Soil from a rover's scoop has to get into a sloping screening pipe. We need the inlet, one piece.

Datum: the centre of the pipe's upper end. The pipe rises forward at 23°, 110 mm outside and 103.6 inside. Two screen frames, 95 wide, run on 90 mm beyond its end. Their edge seals need the pipe's bore to continue round them. The upper, coarse frame's top face lies 15.5 mm above the pipe's axis, and all soil must land on it. Inside the pipe, 20 mm before its end, a nylon block on each side takes a 2.9 mm tapping screw.

The scoop's spout, 28 mm across, pours from a point 5 mm behind the datum and 85 mm above it, about 0.55 kg at a time. Damp or fine soil may bridge. A small vibrator, with a sole of 24 x 56 and two holes 46 apart, is to be carried underneath. The whole pipe shakes at up to 4 g.

A level mouth that turns into a sloping round socket is a hard shape to form from sheet, and one piece doesn't pay for a mould. Sintered PA12 makes it in one.

The mouth is 121 mm square inside, under a 145 mm rim. The spout dips 17 mm below the rim's top and clears the sloping back wall by about 9 mm. The walls taper to a throat 80 to 87 mm wide, where they run into the bore round the frames. It lies 10 to 90.5 mm beyond the pipe's end. Its lowest edge, in front, is 7 mm above the coarse frame, and soil that drops plumb from there lands 87 mm beyond the pipe's end. The frame reaches 90, so soil can't fall past it.

Below the throat the pipe's 103.6 mm bore continues round the frames, with a tapered lead-in for their seals.

A 40 mm socket, bored 110.5, slides over the pipe. Two side holes take the tapping screws. A flat pad under the throat carries the vibrator where soil would bridge.

The model, in CadQuery:

```python
"""Funnel. Drawn where it sits on the rover, y forward and z up, with the centre of the pipe's upper end at (0, 107.5, 714.2): a level square mouth, which tapers into a socket on the pipe's end. The throat ends over the coarse screen, so all soil lands on it."""

import cadquery as cq

CLEAR = {2.2: 2.5, 2.9: 3.2, 3: 3.4, 4: 4.5, 5: 5.5, 6: 6.6, 6.35: 6.8, 8: 9}  # clearance hole of each screw
PILOT = {2.2: 1.7, 2.9: 2.2}  # pilot hole of each tapping screw
REAR_Y = -250
BOX_TOP = 455
SKIN_T = 1
PIPE_D, PIPE_WALL, PIPE_L, SLOPE = 110, 3.2, 680, 23  # drain pipe to EN 1329
PIPE_LIFT = 98
PIPE_OVERHANG = 250
SOCKET_L, FUNNEL_D, FUNNEL_RIM, FUNNEL_TOP, FUNNEL_AT = 40, 118, 145, 128, (136, 809)
PIPE_START = 8
SCREEN_Z = (PIPE_START, 770)
CARRIER_Z = (250, 455, PIPE_L - SOCKET_L / 2)
THROAT = 76
THROAT_Y = -20
PIPE_BORE = PIPE_D - 2 * PIPE_WALL
FUNNEL_VIBRATOR, FUNNEL_VIBRATOR_FOOT, FUNNEL_VIBRATOR_Z = (24, 14, 56), (10, 3), 716

PIPE = (
    cq.Location((0, REAR_Y, BOX_TOP + SKIN_T))
    * cq.Location((0, 0, 0), (1, 0, 0), SLOPE - 90)
    * cq.Location((0, -PIPE_LIFT, -PIPE_OVERHANG))
)
FUNNEL_SCREW_Z = CARRIER_Z[-1]  # the last pair of screens' screws holds the funnel too
pipe = cq.Plane(PIPE)


def along_pipe(y, z):
    """A plane along the pipe, facing up, with its y up the pipe."""
    return cq.Plane(pipe.toWorldCoords((0, y, z)), xDir=(1, 0, 0), normal=-pipe.yDir)


def rounded(plane, width, height, radius):
    """The outline of a rectangle with round corners."""
    wire = cq.Workplane("XY").rect(width, height).val()
    return wire.fillet2D(radius, wire.Vertices()).moved(cq.Location(plane))


def feet_of(size, foot):
    """Where the two holes of a vibration motor lie along it."""
    return [s * (size[2] - foot[0]) / 2 for s in (-1, 1)]


y, z = FUNNEL_AT
front = y + FUNNEL_TOP / 2 + 4
mouth = cq.Plane((0, y, z))


def form(wall, d, end, throat_at, throat):
    """The funnel's solid shape, from the pipe's socket and the throat to the mouth."""
    top = FUNNEL_TOP - 2 * wall
    taper = cq.Solid.makeLoft(
        [rounded(along_pipe(*throat_at), *throat, 8 - wall), rounded(mouth, top, top, 8 - wall)], True
    )
    socket = cq.Workplane(pipe).workplane(offset=PIPE_L - SOCKET_L).circle(d / 2).extrude(end - PIPE_L + SOCKET_L)
    ahead = cq.Workplane("XY").box(200, 400 - front + wall, 1000, centered=(True, False, False))
    above = cq.Workplane("XY").box(200, 800, 1000 - z, centered=(True, True, False))
    return (
        cq.Workplane(obj=taper)
        .union(socket)
        .cut(ahead.translate((0, front - wall, 0)))
        .cut(above.translate((0, 0, z)))
    )


outside = form(0, FUNNEL_D, PIPE_L + 180, (0, PIPE_L + 52), (FUNNEL_D - 6, 100))
inside = form(3.5, PIPE_BORE, SCREEN_Z[1] + 0.5, (THROAT_Y, SCREEN_Z[1] - 2 - THROAT / 2), (THROAT, THROAT))
funnel = outside.cut(inside)

opening = cq.Workplane(mouth).rect(FUNNEL_TOP - 7, FUNNEL_TOP - 7).extrude(4).edges("|Z").fillet(4.5)
rim = cq.Workplane(mouth).rect(FUNNEL_RIM, FUNNEL_RIM).extrude(4).edges("|Z").fillet(2).cut(opening)
funnel = funnel.union(rim)

funnel = funnel.cut(
    cq.Workplane(pipe).workplane(offset=PIPE_L - SOCKET_L).circle((PIPE_D + 0.5) / 2).extrude(SOCKET_L)
)
screws = cq.Plane(pipe.toWorldCoords((0, 0, FUNNEL_SCREW_Z)), xDir=pipe.zDir, normal=(1, 0, 0))
funnel = funnel.cut(cq.Workplane(screws).circle(CLEAR[2.9] / 2).extrude(PIPE_D / 2 + 6, both=True))

# lead-in for the screens' seals
lead_in = cq.Solid.makeCone(
    PIPE_BORE / 2 + 1, PIPE_BORE / 2 - 0.5, 6, pnt=pipe.toWorldCoords((0, 0, PIPE_L)), dir=pipe.zDir
)
funnel = funnel.cut(cq.Workplane(obj=lead_in))

# a pad under the throat carries the vibrator that keeps it from bridging
pad = along_pipe(FUNNEL_D / 2 + 3, FUNNEL_VIBRATOR_Z)
funnel = funnel.union(cq.Workplane(pad).rect(FUNNEL_VIBRATOR[0], FUNNEL_VIBRATOR[2]).extrude(7))
funnel = funnel.cut(
    cq.Workplane(pad)
    .pushPoints([(0, f) for f in feet_of(FUNNEL_VIBRATOR, FUNNEL_VIBRATOR_FOOT)])
    .circle(PILOT[2.9] / 2)
    .extrude(8.5)
)

result = funnel
```
